- One removable plate for the power switching and control units in a robot's nose. They are wired and tested on it before it goes in.
- It rests on two ledges and is held by four M5 screws, 130 x 304 mm apart.
- It is lowered flat through a hatch, 234 x 344.
- Units, by body size and the pitch of their two M4 screws: fuse holder 80 x 30, 92; contactor 56 x 54, 70; converter 64 x 64, 78; receiver 44 x 28, 58.
- A circuit board, 90 x 120, stands on four M3 standoffs, 80 x 110 apart.
- The battery is behind the tray. The main switch is ahead, 120 left of the middle.
- Units weigh 0.9 kg together; the converter gives off heat.
- Dry. 2,400 a year.

The hatch sets the outline. A plate of 178 x 328 mm goes through flat with 16 mm to spare across, and it reaches both ledges.

Fuse holder and contactor sit on the left, the main switch's side, so the heavy cables stay short. The board takes the rear right. Converter and receiver lie ahead of it; turning the converter by 90 degrees makes its 78 mm screw pitch run across the tray, clear of the board.

The material is 3.04 mm aluminium 5052, laser-cut and left bare, which spreads the converter's heat. It is thick enough to press in fasteners: eight 5.4 mm holes take M4 clinch nuts and four 4.2 mm holes take the standoffs. The units can then be screwed down from above. Four 5.5 mm holes take the M5 screws.

CAD program (CadQuery, mm):

```python
"""Electrical tray."""

import math
import cadquery as cq

PLATE = 3.04
M5_CLEAR = 5.5
SIDES = (-1, 1)
TRAY_L = 178
TRAY_W = 328
TRAY_HOLES = [(i * 65, j * 152) for i in SIDES for j in SIDES]
UNITS = {  # on the tray: x, y, turn, pitch of its two screws
    "Fuse holder": (-34, 118, 0, 92), "Contactor": (-34, 55, 0, 70), "Converter": (52, -20, 90, 78), "Receiver": (52, -105, 0, 58)}
BOARD_X = -32
BOARD_Y = -60
BOARD_HOLES = [(i * 40, j * 55) for i in SIDES for j in SIDES]
CLINCH = {4: (5.4, 7.9, 2), 5: (6.4, 8.7, 2), 6: (8.7, 11, 4)}  # hole, body, height
STANDOFF_HOLE = 4.2


def circles(points, diameter, height):
    return cq.Workplane("XY").pushPoints(points).circle(diameter / 2).extrude(height)


def lid(length, width, radius, holes, hole, thickness):
    return (
        cq.Workplane("XY")
        .rect(length, width)
        .extrude(thickness)
        .edges("|Z")
        .fillet(radius)
        .cut(circles(holes, hole, thickness))
    )


def unit_point(name, along):
    """A point on the tray, along a unit's own x."""
    x, y, turn, _ = UNITS[name]
    return x + along * math.cos(math.radians(turn)), y + along * math.sin(math.radians(turn))


UNIT_SCREWS = [unit_point(name, way * UNITS[name][3] / 2) for name in UNITS for way in SIDES]
BOARD_SCREWS = [(BOARD_X + x, BOARD_Y + y) for x, y in BOARD_HOLES]

tray = (
    lid(TRAY_L, TRAY_W, 8, TRAY_HOLES, M5_CLEAR, PLATE)
    .cut(circles(UNIT_SCREWS, CLINCH[4][0], PLATE))
    .cut(circles(BOARD_SCREWS, STANDOFF_HOLE, PLATE))
)

result = tray
```
